- One of two supports on which a 42.9 kg underwater vehicle stands, each with two rubber feet.
- Datum: floor z = 0; y across from the centreline; x along the hull from a section joint.
- Hull underside: flat at z = 104 out to y = ±66, apart from a recess on each side between y = 32 and 60. M5 threads, 8.5 mm deep, at x = 28 and 54, y = ±20. A hull flange fills x = 0 to 10.
- Feet: bought rubber buffers centred at x = 80, y = ±94, each 28 mm long across the vehicle. Their slots take a 5 mm edge from z = 14 to 30, with an M4 cross bolt at z = 22.
- Thrusters begin at y = ±127.
- Load: 2 kN up on each foot when the vehicle is set down flat from 50 mm.
- Wet, chlorinated. Make 2 a year.

The buffers' slots fix a 5 mm edge, and the hull offers a flat face above, so one bent sheet does the job. I use 5052-H32, which bends well and resists pool water, laser-cut and anodised.

A single bend with a 7 mm inside radius joins a screwed flange to an upright web. The flange starts at x = 20, clear of the hull's flange, and the web stands at x = 80, right over the feet. A foot's load therefore presses the leg up against the hull, and the screws only hold the flange up against prying.

The web is an arch with toes 26 mm wide. Where a limb is 31 mm deep, 21 mm inboard of the foot, bending gives 1965 × 21 / (5 × 31² / 6) = 52 MPa. With the direct load and the bend, I put the leg near 100 MPa against a yield of 193, to be confirmed by a drop test.

The part in build123d (millimetres):

```python
"""Leg. Here x runs across the vehicle and y along the hull from the section joint, the other way round from the brief; z = 0 is the floor. The constants' names keep the brief's letters."""

from build123d import *

BOTH = (1, -1)
AXIS_Z = 188  # height of the hull's axis over the floor
CLEAR = {3: 3.4, 4: 4.5, 5: 5.5, 6: 6.6}
HULL = (184, 168, 26)
SHEET, BEND_R = 5, 7
LEG_X, LEG_BOLTS_X, LEG_BOLT_Y = (20, 80), (28, 54), 20  # each leg is an arch on two feet; its flange runs from the first x to the web at the second
LEG_ARCH, LEG_KNEE_Z, LEG_SHOULDER, LEG_TOE_W = (40, 56), 36, 14, 26
FOOT_H = 14
FOOT_Y = 94
FOOT_BOLT_Z = 22
DECK_Z = HULL[1] / 2


def facing(at, normal, along=None):
    return Plane(at, x_dir=along, z_dir=normal).location


def on(place, points, z=0.0):
    return [place * Pos(x, y, z) for x, y in points]


def each(frames, places, z=0.0):
    return [frame * place * Pos(0, 0, z) for frame in frames for place in places]


HERE = Location()
HANGING = (Align.CENTER, Align.CENTER, Align.MAX)


def drilled(places, d, depth):
    with Locations(*places):
        Cylinder(d / 2, depth, align=HANGING, mode=Mode.SUBTRACT)


def bent_strip(*points):
    """The side view, across X, of a bent sheet whose middle runs through the points."""
    with BuildSketch() as side:
        with BuildLine():
            FilletPolyline(*points, radius=BEND_R + SHEET / 2)
        trace(line_width=SHEET)
    return Plane.YZ * side.sketch.clean()


LEG_TOP = AXIS_Z - DECK_Z


def leg_outline():
    """Half of the arch, from its crown over one foot to the shoulder."""
    inner, outer = FOOT_Y - LEG_TOE_W / 2, FOOT_Y + LEG_TOE_W / 2
    return [LEG_ARCH, (inner, LEG_KNEE_Z), (inner, FOOT_H), (outer, FOOT_H), (outer, LEG_KNEE_Z), (HULL[0] / 2 - HULL[2], LEG_TOP - LEG_SHOULDER)]


LEG_BOLTS = [(s * LEG_BOLT_Y, x) for s in BOTH for x in LEG_BOLTS_X]
FOOT_SEATS = [Pos(s * FOOT_Y, LEG_X[1], 0) for s in BOTH]

top, half = LEG_TOP - SHEET / 2, leg_outline()
half.append((half[-1][0], LEG_TOP + 1))
with BuildPart() as leg:
    extrude(bent_strip((LEG_X[0], top), (LEG_X[1], top), (LEG_X[1], 0)), FOOT_Y + LEG_TOE_W, both=True)
    with BuildSketch(Plane.XZ):
        Polygon(*half, *((-x, z) for x, z in half[::-1]), align=None)
    extrude(amount=-LEG_X[1] - SHEET, mode=Mode.INTERSECT)
    drilled(on(HERE, LEG_BOLTS, LEG_TOP), CLEAR[5], SHEET)
    drilled(each(FOOT_SEATS, [facing((0, SHEET / 2, FOOT_BOLT_Z), (0, 1, 0))]), CLEAR[4], SHEET)

result = leg.part
```
